Four of these hold a bench camera's base plate above the table, at the corners of a 77.8 mm square; that makes 8,000 a year. A servo hangs 25.3 mm below the plate's underside, and its lead has to leave beneath it. From above, an M3 screw comes through the plate and reaches 8 mm into each one. From below, the user may fix the stand to a bench with M3 screws. A 50 N sideways push on the camera, 70 mm above the bench, puts 12.5 N of side load and up to 32 N of pull or thrust on each. The plate's edge is 5 mm from the screw's centre. Use is indoors and dry.

Length comes from the hanging servo: 32 mm leaves 6.7 mm under it for the lead. I make the leg from C360 brass hexagon bar, which cuts freely and gives flats for a spanner without any milling. It is sawn, then faced, chamfered, drilled and tapped from each end.

The bar is 4.7 mm across flats, so 0.85 mm of wall remains outside an M3 thread. That isn't a stock size, so the bar to order is 3/16 inch, 4.76 mm, which only adds 0.03 mm to the wall. Taken as a cantilever, 12.5 N x 32 mm = 400 N mm gives about 43 MPa in the tapped section, which brass carries easily.

Both ends have 10 mm of thread in a 12 mm drilled hole. The upper screw uses 8 mm, so it can't bottom before it clamps. About 6.5 mm stays solid between the two drill points. With both ends alike, the leg can't be fitted upside down. The ends have 0.3 mm chamfers.

The model, in FreeCAD:

```python
"""Leg."""

import FreeCAD as App
import Part
from FreeCAD import Vector
from math import cos, pi, radians, sin, tan

M3 = 3
M3_CORE = 2.5
LEG_L, LEG_AF, LEG_THREAD, LEG_DRILLED, LEG_CHAMFER = 32, 4.7, 10, 12, 0.3

corner = LEG_AF / cos(pi / 6) / 2
leg = Part.makeCylinder(corner + 0.05, LEG_L)
leg = leg.makeChamfer(LEG_CHAMFER + 0.05, [e for e in leg.Edges if isinstance(e.Curve, Part.Circle)])
leg.rotate(Vector(0, 0, 0), Vector(0, 0, 1), 30)  # the seam goes to the middle of a flat, clear of the corners

points = [Vector(corner * cos(i * pi / 3), corner * sin(i * pi / 3), 0) for i in range(6)]
hexagon = Part.Face(Part.makePolygon(points + points[:1]))
leg = leg.common(hexagon.extrude(Vector(0, 0, LEG_L)))

# M3 in both ends, so that the base can be screwed down
points = [Vector(0, 0, 0), Vector(M3 / 2, 0, 0), Vector(M3 / 2, 0, LEG_THREAD), Vector(M3_CORE / 2, 0, LEG_THREAD),
          Vector(M3_CORE / 2, 0, LEG_DRILLED), Vector(0, 0, LEG_DRILLED + M3_CORE / 2 / tan(radians(59)))]
profile = Part.Face(Part.makePolygon(points + points[:1]))
bore = profile.revolve(Vector(0, 0, 0), Vector(0, 0, 1), 360)
leg = leg.cut(bore)
leg = leg.cut(bore.mirror(Vector(0, 0, LEG_L / 2), Vector(0, 0, 1)))

result = leg
Part.show(result)
```
